In a flying toy car one cross shaft tilts both rear rotor rings together through 87 degrees, from facing ahead to level, and must stop positively at both ends; 200,000 are needed a year. From the car's centre line on the tilt axis, it runs dry in two 7.3 mm bearings centred 6.4 mm left and right, with an 8.9 mm wide trough between them. Each ring brings a tapered square key, 3.65 mm at its root 10 mm out and 6 mm long, with two sides parallel to the ring, which must not slip. An 18-tooth nylon pinion of module 0.7, 1.3 to 4.3 mm right of centre, has its axis 12.8 mm ahead and 7.2 mm below and asks for a 4:3 reduction; at 2.9 mm left the chassis has a ledge level with the axis, reaching 5.9 mm ahead and behind. Torque peaks at 14 mN m, and a hard landing bends either end with 210 N mm.

Acetal runs dry against other plastics and moulds accurately, so bearings, gear, stop and sockets can all be one injection moulding.

The reduction asks for 24 teeth. At the peak torque the tooth force is 14 / 8.4 = 1.7 N, little for a 3 mm face, so I core the gear out to a 1.3 mm web and keep the walls even.

The journals are 7 mm, which leaves 0.3 mm of play, and the barrel between them is about 8.4 mm. Square sockets, 3.6 mm at the mouth, taper inward by 0.7 degrees a side and meet in the middle. The keys are 0.05 mm larger and wedge tight. The shaft's end still has about 26 mm³ of section modulus, so the landing makes 8 MPa.

The stop is a 6 mm radius lug that fills 93 degrees. Above a level ledge there are 180 degrees of room, so 87 remain for travel.

With the lug on the ledge behind the axis the rings must lie level, so there the sockets stand square to the car. The program shows the shaft 87 degrees earlier, facing ahead, and so both sockets are turned 3 degrees clockwise from the car's axes, seen from its left. Turned 3 degrees the other way, they would miss the keys' angle by 6 degrees, and the rings would lean 6 degrees ahead at that stop.

The part in build123d (millimetres):

```python
"""Tilt shaft. Along z, which points to the car's left; x points to the tail. Square sockets for both rear arms, a gear and a stop lug."""

import math
from build123d import *

TILT_X = 57.3
TILT_Z = 28
TILT = 87  # from the driving pose to level
DRAFT = 1.5
KEY = 3.6
KEY_Y1 = 10
KEY_TAPER = 0.7
MODULE, GEAR_TEETH, PINION_TEETH, GEAR_Y0, GEAR_Y1 = 0.7, 24, 18, 1.3, 4.3
JOURNAL_D, BARREL_D, BARREL_Y, LUG_R, STOP_Y = 7, 8.4, 4.7, 6, -2.9
SADDLE_Y = 6.4
SERVO_Z = 20.8
SERVO_X = TILT_X - math.sqrt((MODULE * (GEAR_TEETH + PINION_TEETH) / 2) ** 2 - (TILT_Z - SERVO_Z) ** 2)


def tan(degrees):
    return math.tan(math.radians(degrees))


def moved_in(points, by):
    """The points of a closed outline, moved inward by one distance or by one each."""
    n = len(points)
    hand = math.copysign(1, sum(p[0] * q[1] - p[1] * q[0] for p, q in zip(points, points[1:] + points[:1])))
    out = []
    for k in range(n):
        p = Vector(*points[k])
        a, b = (p - Vector(*points[k - 1])).normalized(), (Vector(*points[(k + 1) % n]) - p).normalized()
        q = p + Vector(-a.Y - b.Y, a.X + b.X) * (hand * (by[k] if isinstance(by, list) else by) / (1 + a.dot(b)))
        out.append((q.X, q.Y))
    return out


def outline(path, place, inset=0.0):
    """A closed wire. In path a pair is a corner, and a list holds the points of a curve between two corners."""
    flat = [(p, isinstance(item, tuple)) for item in path for p in (item if isinstance(item, list) else [item])]
    points = [Vector(place(*p)) for p in moved_in([p for p, _ in flat], inset)]
    corners = [k for k, (_, corner) in enumerate(flat) if corner] + [len(flat)]
    runs = [(points + points[:1])[i:j + 1] for i, j in zip(corners, corners[1:])]
    return Wire([Edge.make_spline(run) if len(run) > 2 else Edge.make_line(*run) for run in runs])


def block(path, z0, z1, inset=0.0, draft=DRAFT):
    """The plan outline holds at z1, and spreads by the draft toward z0, which may lie above or below."""
    return Solid.make_loft([outline(path, lambda x, y: (x, y, z0), inset - abs(z1 - z0) * tan(draft)), outline(path, lambda x, y: (x, y, z1), inset)], ruled=True)


def post(x, y, z0, z1, d, draft=0.0):
    """A round post or pin of diameter d at z1, which spreads by the draft toward z0."""
    place, h = Plane((x, y, z1), z_dir=(0, 0, z0 - z1)), abs(z1 - z0)
    return Solid.make_cone(d / 2, d / 2 + h * tan(draft), h, place) if draft else Solid.make_cylinder(d / 2, h, place)


def turned(path):
    """An outline in (r, z), turned about z."""
    return Solid.revolve(Face(outline(path, lambda r, z: (r, 0, z))), 360, Axis.Z)


def gear_outline(teeth, backlash=0.14):
    """Involute teeth, 20 degrees; one tooth points along +x."""
    pitch = MODULE * teeth / 2
    base, tip, root = pitch * math.cos(math.radians(20)), pitch + MODULE, pitch - 1.25 * MODULE
    roll = lambda r: math.tan(math.acos(base / r)) - math.acos(base / r)
    half = lambda r: (math.pi * MODULE - backlash) / (4 * pitch) + roll(pitch) - roll(max(r, base))
    flank, path = [root, base, (base + pitch) / 2, pitch, (pitch + tip) / 2, tip], []
    for k in range(teeth):
        up, down = ([(r * math.cos(a := 2 * math.pi * k / teeth + s * half(r)), r * math.sin(a)) for r in flank[::-s]] for s in (-1, 1))
        path += [up[0], up[1], up[2:-1], up[-1], down[0], down[1:-2], down[-2], down[-1]]
    return Face(outline(path, lambda x, y: (x, y, 0)))


def mesh_angle():
    """The direction from the tilt axis to the servo, in the (x, z) plane."""
    return math.degrees(math.atan2(SERVO_Z - TILT_Z, SERVO_X - TILT_X))


lug = [(0, 0)] + [(2 * LUG_R * math.cos(a), 2 * LUG_R * math.sin(a)) for a in (math.radians(TILT), math.radians(135), math.pi)]
with BuildPart() as part:
    with BuildSketch(Plane.XZ):
        half = [(BARREL_D / 2 - 0.05, BARREL_Y), (JOURNAL_D / 2, BARREL_Y), (JOURNAL_D / 2, SADDLE_Y + 1.3), (JOURNAL_D / 2 - 0.1, KEY_Y1), (0, KEY_Y1)]
        Polygon(*[(r, -z) for r, z in half[::-1]], (BARREL_D / 2 + 0.05, -GEAR_Y0), *half, align=None)
    revolve(axis=Axis.Z)
    with BuildSketch(Plane.XY.offset(-GEAR_Y1)):
        add(gear_outline(GEAR_TEETH).rotate(Axis.Z, mesh_angle()))
    extrude(amount=GEAR_Y1 - GEAR_Y0)
    add(turned([(BARREL_D / 2, -GEAR_Y1), (BARREL_D / 2 + 0.1, -GEAR_Y0 - 1.3), (6.2, -GEAR_Y0 - 1.3), (6.3, -GEAR_Y1)]), mode=Mode.SUBTRACT)
    add(post(0, 0, -GEAR_Y0, 1.1 - STOP_Y, 2 * LUG_R, 0.7) & block(lug, -GEAR_Y0, 5, draft=0))
    for end in (-KEY_Y1, KEY_Y1):  # the sockets stand square to the car when the rings are level
        with BuildSketch(Plane((0, 0, end), x_dir=(math.sin(math.radians(TILT)), -math.cos(math.radians(TILT)), 0), z_dir=(0, 0, -end))):
            Rectangle(KEY, KEY)
        extrude(amount=KEY_Y1, taper=KEY_TAPER, mode=Mode.SUBTRACT)
    for face in (part.faces().sort_by(Axis.Z)[k] for k in (0, -1)):
        chamfer(face.inner_wires()[0].edges(), 0.25)

result = part.part
```
